A mobile robot's front cover has a shallow recess, and the fleet number has to be readable there. Please design the raised field that carries it.

Measure from the machine's centreline and the floor. The recess has a flat upright back from 88 to 148 mm high, running well past 150 mm to either side. That back lies 8.5 mm behind the cover's outer skin. The opening in the skin ends at 148. The lid above has a seam about 70 mm to each side of centre, and the field should line up with those two seams.

It carries no load. A safety edge lower down projects 20 mm and meets obstacles first. Expect wiping with cleaning cloths. Nothing may stand out past the skin. 100 a year.

A flat plate does this job. I cut it by laser from 6.35 mm aluminium, so its face ends 2.2 mm behind the outer skin: raised enough to read as a field of its own, yet protected. Thin sheet would need bent edges to stand that far forward.

It is 140 mm wide, to meet the two lid seams, and runs from 104 to 147.5 mm above the floor. That leaves 0.5 mm below the edge of the opening and 16 mm above the bottom of the flat back. The 43.5 mm height takes large figures.

The corners have 2 mm radii so a cloth does not catch there. They round only the outline: the laser leaves the front edge square all round, and a cloth wiped over the face would catch on it. So that edge has a 0.5 mm chamfer, made after cutting and before coating. It leaves a flat of 139 by 42.5 mm for the number. Powder coating covers face and edges. There are no holes: with no load to carry, the whole back face can be glued, and the front stays clear for the number.

The model, in FreeCAD:

```python
"""Raised field for the fleet number, a plate glued on. x runs across from the machine's centreline, y up from the floor; z = 0 is the glued back, and z points out of the recess."""

import FreeCAD as App
import Part
from FreeCAD import Vector

FLOOR_SHEET = 6.35
NOSE_TOP = 148
NOSE_HATCH = 70
NOSE_HATCH_LOW = 104


def block(x0, x1, y0, y1, z0, z1, radius=0):
    box = Part.makeBox(x1 - x0, y1 - y0, z1 - z0, Vector(x0, y0, z0))
    if not radius:
        return box
    return box.makeFillet(radius, [e for e in box.Edges if e.BoundBox.ZLength > 0.01])


hatch = block(-NOSE_HATCH, NOSE_HATCH, NOSE_HATCH_LOW, NOSE_TOP - 0.5, 0, FLOOR_SHEET, 2)
front = [e for e in hatch.Edges if e.CenterOfMass.z > FLOOR_SHEET - 0.01]
hatch = hatch.makeChamfer(0.5, front)  # front edge, broken before coating so that no cloth catches

result = hatch
Part.show(result)
```
